This part carries an electric thruster under the raised stern of a plastic hull. Two per boat, 120 a year, always under water, often salt.

x runs aft from a datum 10 mm ahead of the bow, y from the hull's middle, z up from the keel.
- Hull: four M8 bosses, faces at z 264, at x 1885 and 2025, y ±70. The hull's underside is at z 268; ahead of x 1843 it curves down with a radius of 110 about z 158.
- Strut: a 30 mm aluminium tube at x 1911, y 0, passing up through the part and joined to it for good. Its 36 mm head rests on top.
- Guard: two 25 mm square aluminium posts come up from below at x 1795, y ±90, also joined for good.
- Two zinc disc anodes, 44 across, each on one M5 screw, must hang in the water in metal contact.

Thrust reaches 300 N, on an axis at z 140.

Thrust acts 124 mm below the boss faces: 300 × 0.124 = 37 N m. On bolt rows 140 mm apart that is about 270 N a row, easy for M8, so a plain plate is enough. It is 6 mm 5052, which welds to the aluminium strut and posts and suits salt water; laser-cut, folded, and painted after welding. A 46 mm circle round each anode hole on the underside, wider than the disc so that no paint holds it off, and the hole's thread, are masked from the paint, as the zinc protects only what it touches metal to metal.

The guard decides the shape. A flat plate with its top at z 264 would meet the curving hull at about x 1813, yet the posts stand at x 1795. So the front is bent down by 22° from x 1845, as a tongue that reaches 72 mm forward and stays clear of the curve.

The plate is 220 wide, which covers the posts' outer faces at y ±102.5 and the anodes at y ±85. The strut's hole is 30.2 mm, a close fit for welding. Bolt holes are 9 mm. The anode holes are tapped, so no nuts are needed between plate and hull.

The model, in build123d:

```python
"""Thruster pad."""

from math import radians, tan
from build123d import *

CLEAR = {3: 3.4, 4: 4.5, 5: 5.5, 6: 6.6, 8: 9, 10: 11}  # clearance holes, ISO 273 medium
BEND = 1.5  # inside bend radius, in sheet thicknesses
STEP_Z = 268
SEAL_SQUEEZED = 4
STRUT_X = 1911
STRUT_D = 30
PAD_T, PAD_W, PAD_KNEE, PAD_END, TONGUE, TONGUE_ANGLE = 6, 220, 1845, 2050, 72, 22
PAD_TOP = STEP_Z - SEAL_SQUEEZED
PAD_BOLTS = [(x, k * 70) for x in (1885, 2025) for k in (-1, 1)]
ANODES = [(1955, k * 85) for k in (-1, 1)]
Z = Vector(0, 0, 1)


def outline(points):
    """A face through corners (x, y) or (x, y, radius)."""
    with BuildSketch() as sketch:
        Polygon(*[p[:2] for p in points], align=None)
        for x, y, *radius in points:
            if radius:
                fillet(sketch.vertices().sort_by_distance((x, y, 0))[0], radius[0])
    return sketch.sketch


def bent(line, t):
    """The section of a sheet, t thick, along its middle line; a corner may give its own inside radius."""
    ways = [(Vector(*b[:2]) - Vector(*a[:2])).normalized() for a, b in zip(line, line[1:])]
    faces = {1: [], -1: []}
    for (x, y, *own), a, b in zip(line, [ways[0], *ways], [*ways, ways[-1]]):
        across, turn = Z.cross(a + b) / (1 + a.dot(b)), a.cross(b).Z
        for hand, corners in faces.items():
            radius = [(own[0] if own else BEND * t) + t * (turn * hand < 0)] if abs(turn) > 1e-6 else []
            corners.append((x + hand * across.X * t / 2, y + hand * across.Y * t / 2, *radius))
    return outline(faces[1] + faces[-1][::-1])


def drill(spots, way, d, depth, point=False):
    """Holes from spots into the part that is open; a blind one ends flat, or with point in the drill's point."""
    bit = turned([(0, 0), (d / 2, 0), (d / 2, depth), (0, depth + 0.3 * d * point)])
    with Locations(*[Plane(spot, z_dir=way) for spot in spots]):
        add(bit, mode=Mode.SUBTRACT)


def turned(profile):
    """A body about z through the corners (r, z) or (r, z, radius)."""
    with BuildPart() as body:
        revolve(Plane.XZ * outline(profile), Axis.Z)
    return body.part


z = PAD_TOP - PAD_T / 2
with BuildPart() as pad:
    extrude(Plane.XZ * bent([(PAD_KNEE - TONGUE, z - TONGUE * tan(radians(TONGUE_ANGLE))), (PAD_KNEE, z), (PAD_END, z)], PAD_T), amount=PAD_W / 2, both=True)
    drill([(x, y, PAD_TOP) for x, y in PAD_BOLTS], -Z, CLEAR[8], PAD_T)
    drill([(STRUT_X, 0, PAD_TOP)], -Z, STRUT_D + 0.2, PAD_T)
    drill([(x, y, PAD_TOP) for x, y in ANODES], -Z, 5, PAD_T)

result = pad.part
```
